Three single-core power cables rise side by side into a feeder cabinet and must be held against short-circuit forces. Design one half of the clamp; an identical half, turned round, closes it.

- Cables: 30 mm over the sheath, 95 mm apart, vertical, 630 A each at 50 Hz. No closed steel loop may surround a single cable.
- Support: the flat vertical face of a horizontal steel rail, 25 mm in front of the cables' axes. It has 11 mm holes every 47.5 mm, one of them in line with the middle cable.
- Each cable is also held 332 mm above the clamp and 281 mm below it.
- Fault: 30 kA peak pushes the middle cable sideways with 1.65 N/mm, so the clamp takes 1.65 × (332 + 281) / 2, about 505 N.
- Damp room at up to 40 °C.
- 600 halves a year.

The clamp must grip three cables and keep about 505 N from shifting the middle one, without putting a steel ring round any phase. I rout each half from 30 mm GPO-3 laminate. It is stiff, insulating and not magnetic, so the steel bolts and rail never close a loop round a cable.

Each half is 320 mm long. Its outer face lies 25 mm from the cables' axes, so it rests straight on the rail. Its inner face stops 0.5 mm short of the axes. The two halves thus leave a 1 mm gap, and the bolts press on the cables instead of jamming the halves together. Behind each groove 10 mm of laminate remains.

Four 9 mm holes for M8 bolts lie at ±47.5 and ±142.5 mm. These match the rail's holes and put a bolt on each side of every cable.

Because both halves are the same, one cutting path serves all 600.

CAD program (OpenSCAD, mm):

```openscad
// Cable cleat.

$fn = 96;

RAIL = 40;
GLAND_Y = 570;
POLE_PITCH = 95;
POLES = [-POLE_PITCH, 0, POLE_PITCH];
CLEAT_RAIL_Y = 525;
RAIL_PITCH = POLE_PITCH / 2;
CLEAT_BOLTS = [for (k = [-3, -1, 1, 3]) k * RAIL_PITCH];
CABLE_D = 30;
eps = 0.1;

module block(xs, ys, zs) {
    translate([xs[0], ys[0], zs[0]])
        cube([xs[1] - xs[0], ys[1] - ys[0], zs[1] - zs[0]]);
}

module cleat() {
    difference() {
        block([-160, 160], [0.5, GLAND_Y - CLEAT_RAIL_Y - RAIL / 2], [-15, 15]);

        for (x = POLES)
            translate([x, 0, 0])
                cylinder(d = CABLE_D, h = 30 + 2 * eps, center = true);

        for (x = CLEAT_BOLTS)
            translate([x, 0, 0])
                rotate([-90, 0, 0])
                    cylinder(d = 9, h = 30);
    }
}

cleat();
```
